A robot finger bends and swings on this piece. It turns ±20° in two bushes of 6 mm bore. Datum: the upper bush's flange face (Ø12), on the bore's axis. The lower bush's outer face lies 10 mm below; the upper bore bears from 0.5 to 4 below.

Above the datum, two cross pins of Ø2 carry the moving parts:

- at 3.5 mm, a 16 mm pin for the finger bone, whose ears are 10.6 apart;
- at 9.5 mm, a 10 mm pin for a link, whose eye is 6.8 wide with a radius of 3.

Bone and link run on their pins, so the pins must stay fast here, yet go in by hand at assembly. End play in the bushes: 0.1 to 0.3 mm.

In a stall two rods pull the finger toward the wrist with 120 N together, 14.3 mm above the datum. Indoor use, 800 a year, white to match the hand.

The stem decides the material. At the middle of the upper bush the moment is 120 × (14.3 + 2.2) = 1,980 N mm. On Ø5.97 that is 95 MPa, too much for printed plastic and about a third of the yield of 6061-T6. Turned aluminium also holds the running fit in the bushes.

Stem and collar are turned from bar, with an R0.5 root under the Ø12 collar. The fork is then milled with the stem in a collet. It is 10 mm wide to pass between the bone's ears, with a 7.2 mm slot that leaves two cheeks of 1.4. The slot stops above the lower pin, which therefore sits in solid metal.

The stem is 10.2 mm long, so a washer clamped on its end by an M2.5 screw leaves 0.2 mm of play.

The pin holes are reamed in a jig: 2.01 mm most of the way and 1.984 in the last 1.4. A pin slides in by hand and is pressed only at the end. White paint goes on last, with the stem, the holes and the collar's underside masked, since that face runs on the upper bush.

The part in build123d (millimetres):

```python
"""Gimbal. x points up along the stem; the datum, the upper bush's flange face, lies at x = 9. The pins run along y."""

from build123d import *

PIN_TIGHT_D = 1.984
PIN_SLIP_D = 2.01
LEAD_IN = 0.3
FRAME_T = 8
BUSH_FLANGE_D = 12
BUSH_FLANGE_T = 1
STEM_D = 5.97
STEM_ROOT_R = 0.5
END_PLAY = 0.2
STEM_THREAD, STEM_TAP_DRILL, STEM_THREAD_L, STEM_HOLE_L = 2.5, 2.05, 6, 7.5  # M2.5
KNUCKLE_X, LINK_PIN_X = 12.5, 18.5  # the gimbal's two pins
FORK_W = 10
GIMBAL_SLOT_W = 7.2
COLLAR_T, FORK_R, FORK_FLOOR_X = 2.6, 3, 14.1
SIDES = (-1, 1)


def back_plane(y):
    """A sketch plane in x and z at that y, whose normal points to -y."""
    return Plane.XZ.offset(-y)


def pin_holes(d, width, *points, lead_in=LEAD_IN):
    """Holes along y through a piece of that width, at x, z, with a lead-in at each mouth."""
    with Locations(*[Pos(x, s * width / 2, z) * Rot(-90 * s, 0, 0) for x, z in points for s in SIDES]):
        CounterSinkHole(d / 2, d / 2 + lead_in, width, counter_sink_angle=90)


def rounds(plane, points, d, amount, mode=Mode.SUBTRACT):
    """Round holes, or bosses, from a plane along its normal."""
    with BuildSketch(plane) as spots:
        with Locations(*points):
            Circle(d / 2)
    extrude(spots.sketch, amount=amount, mode=mode)


STEM_END, COLLAR_X = -BUSH_FLANGE_T - END_PLAY, FRAME_T + BUSH_FLANGE_T
GIMBAL_PINS, GIMBAL_SLIP_L = [(KNUCKLE_X, 0), (LINK_PIN_X, 0)], (FORK_W + GIMBAL_SLOT_W) / 2

collar_top = COLLAR_X + COLLAR_T
with BuildPart() as gimbal:
    with BuildSketch(Plane.XY) as section:  # stem and collar
        Polygon((STEM_END, 0), (collar_top, 0), (collar_top, BUSH_FLANGE_D / 2), (COLLAR_X, BUSH_FLANGE_D / 2), (COLLAR_X, STEM_D / 2), (STEM_END, STEM_D / 2), align=None)
        fillet(section.vertices().sort_by_distance((COLLAR_X, STEM_D / 2))[0], STEM_ROOT_R)
        chamfer(section.vertices().sort_by_distance((STEM_END, STEM_D / 2))[0], LEAD_IN)
    revolve(axis=Axis.X)
    Box(4 * collar_top, FORK_W, 2 * BUSH_FLANGE_D, mode=Mode.INTERSECT)
    with BuildSketch(Plane.XZ):
        with BuildLine():
            cheek = Polyline((LINK_PIN_X, -FORK_R), (collar_top, -FORK_R), (collar_top, FORK_R), (LINK_PIN_X, FORK_R))
            ThreePointArc(cheek @ 1, (LINK_PIN_X + FORK_R, 0), cheek @ 0)
        make_face()
    extrude(amount=FORK_W / 2, both=True)
    with BuildSketch(Plane.YZ.offset(FORK_FLOOR_X)):  # the slot for the link
        Rectangle(GIMBAL_SLOT_W, BUSH_FLANGE_D)
    extrude(amount=LINK_PIN_X, mode=Mode.SUBTRACT)
    with Locations(Pos(STEM_END, 0, 0) * Rot(0, -90, 0)):
        CounterSinkHole(STEM_THREAD / 2, STEM_THREAD / 2 + 0.15, STEM_THREAD_L, counter_sink_angle=90)
    rounds(Plane.YZ.offset(STEM_END), [(0, 0)], STEM_TAP_DRILL, STEM_HOLE_L)
    pin_holes(PIN_TIGHT_D, FORK_W, *GIMBAL_PINS)
    rounds(back_plane(FORK_W / 2), GIMBAL_PINS, PIN_SLIP_D, GIMBAL_SLIP_L)  # each pin is pushed in by hand, and pressed only into the far cheek

result = gimbal.part
```
